A laboratory robot's vertical axis needs a fixed plate to carry its rails, screw and motor. Datum: front face, on the screw's axis, at the rails' mid-height. Two rails, 15 mm wide and 320 mm long, stand at x = ±79, with M3 screws every 40 mm from z = -140 to 140; the left one is the master. Behind the plate, the screw's upper bearing block, 44 mm wide, is centred at z = 198 and the lower one at z = -130. The upper block's top 7 mm widen to a shelf from x = -22 to 83, from which the motor hangs. A nut block 44 mm wide passes through the plate and sweeps z = -104 to 76, with an 8 mm rubber buffer at each end. Side plates hold the plate at x = -192 and 116. A 5 mm sensor looks forward at (-40, 153). Keep clear of z above 243, and of the corner left of x = -130 below z = -146. The screw pushes up with 1,000 N, 42 mm behind the front face. 80 a year.

Both rails need one flat face, so I mill this from 12 mm 6061 tooling plate, which is flat as bought. The rail screws are tapped right through.

Two dowels at x = -88.5 stand beside the left rail, which is pushed against them. Dowels also place the two bearing blocks, so that the screw runs parallel to the rails. The blocks' screws are counterbored from the front, out of the slide's way.

The slot for the nut block is 48 mm wide and runs from z = -112 to 84; its ends are the stops that the buffers meet. A tower 105 mm wide rises to z = 211 to carry the upper block. The 1,000 N acts 36 mm from the plate's middle, so the tower's root sees 36 N m over 105 x 12² / 6 mm³, about 14 MPa.

Two windows lighten the left side, and the lower left corner is stepped to clear the forbidden space. M5 threads in the edges take the side plates.

The model, in CadQuery:

```python
"""Back plate, drawn where it stands in the machine: the brief's datum lies at (40, -137, 562), and y points to the rear."""

import cadquery as cq

BOTH = (-1, 1)
M5_PITCH = 0.8  # ISO 261 coarse
M5_CLEARANCE = 5.5  # ISO 273 medium
M5_COUNTERBORE = 9.5
DOWEL = 4
DOWEL_TIGHT = 3.99
DOWEL_DRILL = 3.8
DOWEL_IN = 6
DATUM_OUT = 3.5  # a rail or its block is pushed against pins that stand out so far

# miniature 15, standard
RAIL_W = 15
RAIL_M = 3
GUIDE_HEIGHT = 16
BUFFER_H = 8


def row(count, pitch, middle=0):
    return [middle + (k - (count - 1) / 2) * pitch for k in range(count)]


def span(size, middle=0):
    return middle - size / 2, middle + size / 2


X0 = 2
Z_RANGE = (-120, 30)
CARRIAGE_X = 162
SLIDE_Y = -163
SLIDE_T = 10
SLIDE_Z = (355, 693)
SLIDE_BACK = SLIDE_Y + SLIDE_T
BACK_Y, BACK_T, BACK_Z = SLIDE_BACK + GUIDE_HEIGHT, 12, (398, 425, 724)
BACK_REAR = BACK_Y + BACK_T
CHEEK_T = 8
CHEEK_X = CARRIAGE_X - CHEEK_T
Z_X = 40
Z_GAUGE = 79
Z_RAIL_AT = 562
Z_HOLES = row(8, 40, Z_RAIL_AT)
Z_NUT, Z_NUT_BLOCK, Z_END, Z_END_T, Z_SHOULDER = 608, (44, 30), 438, 12, 747
Z_TOP = 773
Z_CENTRES = 54
TOWER = (Z_X - 22, Z_X + Z_CENTRES + 29)
Z_SENSOR = (Z_X - 40, SLIDE_Z[1] + Z_RANGE[1] - 8)
BACK_SCREW_LENGTH = 20
BACK_SCREWS = (445, 575, 710)
Z_DRIVE_SCREWS = [(Z_X + s * 14, Z_SHOULDER + 13) for s in BOTH]
Z_END_SCREWS = [(Z_X + s * 14, Z_END - Z_END_T / 2) for s in BOTH]
Z_DRIVE_DOWELS = [(z, Z_X) for z in row(2, 14, Z_SHOULDER + 13)]
Z_END_DOWEL = [(Z_END - Z_END_T / 2, Z_X)]
Z_RAIL_PINS = [(Z_X - Z_GAUGE - (RAIL_W + DOWEL) / 2, z) for z in row(2, 240, Z_RAIL_AT)]
Z_RAIL_SCREWS = [(Z_X + s * Z_GAUGE, z) for s in BOTH for z in Z_HOLES]
SKIRT_STEP = -81


def window(x, z, r):
    """A cutter through the plate between two limits on x and z, with rounded corners."""
    return (
        cq.Workplane("XY", origin=(x[0], BACK_Y, z[0]))
        .box(x[1] - x[0], BACK_T, z[1] - z[0], centered=False)
        .edges("|Y")
        .fillet(r)
    )


(low, step, top), (left, right) = BACK_Z, span(2 * CHEEK_X, X0)
edge = [
    (left, step),
    (SKIRT_STEP - 5, step),
    (SKIRT_STEP - 5, low),
    (right, low),
    (right, top),
    (TOWER[1], top),
    (TOWER[1], Z_TOP),
    (TOWER[0], Z_TOP),
    (TOWER[0], top),
    (left, top),
]

front = cq.Workplane("XZ", origin=(0, BACK_Y, 0))
rear = cq.Workplane("ZX", origin=(0, BACK_REAR, 0))
right_side = cq.Workplane("YZ", origin=(right, 0, 0))
left_side = cq.Workplane("ZY", origin=(left, 0, 0))

plate = cq.Workplane("XZ", origin=(0, BACK_REAR, 0)).polyline(edge).close().extrude(BACK_T)

# inner corners of the outline
for x, z in ((SKIRT_STEP - 5, step), (TOWER[1], top), (TOWER[0], top)):
    corner = cq.selectors.NearestToPointSelector((x, BACK_Y + BACK_T / 2, z))
    plate = plate.edges(corner).fillet(7)

# windows for the nut block and in the left of the plate
nut_z = (Z_NUT - Z_NUT_BLOCK[1] + Z_RANGE[0] - BUFFER_H, Z_NUT + Z_RANGE[1] + BUFFER_H)
plate = plate.cut(window(span(Z_NUT_BLOCK[0] + 4, Z_X), nut_z, 7))
for z in ((450, 560), (585, 690)):
    plate = plate.cut(window((left + 22, Z_X - Z_GAUGE - 22), z, 10))

# sensor, drive and end screws, rail screws and rail pins
plate = (
    plate.copyWorkplane(front)
    .pushPoints([Z_SENSOR])
    .hole(5)
    .copyWorkplane(front)
    .pushPoints(Z_DRIVE_SCREWS + Z_END_SCREWS)
    .cboreHole(M5_CLEARANCE, M5_COUNTERBORE, 5.5)
    .copyWorkplane(front)
    .pushPoints(Z_RAIL_SCREWS)
    .hole(RAIL_M)
    .copyWorkplane(front)
    .pushPoints(Z_RAIL_PINS)
    .cboreHole(DOWEL_DRILL, DOWEL_TIGHT, 10 - DATUM_OUT, 10 - DATUM_OUT + 1)
)

# dowels of the drive and the end bearing
plate = (
    plate.copyWorkplane(rear)
    .pushPoints(Z_DRIVE_DOWELS + Z_END_DOWEL)
    .cboreHole(DOWEL_DRILL, DOWEL_TIGHT, DOWEL_IN, DOWEL_IN + 1)
)

# blind tapped holes for the cheeks, with the tap drill run on past the thread
thread = BACK_SCREW_LENGTH - CHEEK_T + 2 * M5_PITCH
middle = BACK_Y + BACK_T / 2
plate = (
    plate.copyWorkplane(right_side)
    .pushPoints([(middle, z) for z in BACK_SCREWS])
    .cboreHole(5 - M5_PITCH, 5, thread, thread + 2 * M5_PITCH)
    .copyWorkplane(left_side)
    .pushPoints([(z, middle) for z in BACK_SCREWS])
    .cboreHole(5 - M5_PITCH, 5, thread, thread + 2 * M5_PITCH)
)

result = plate
```
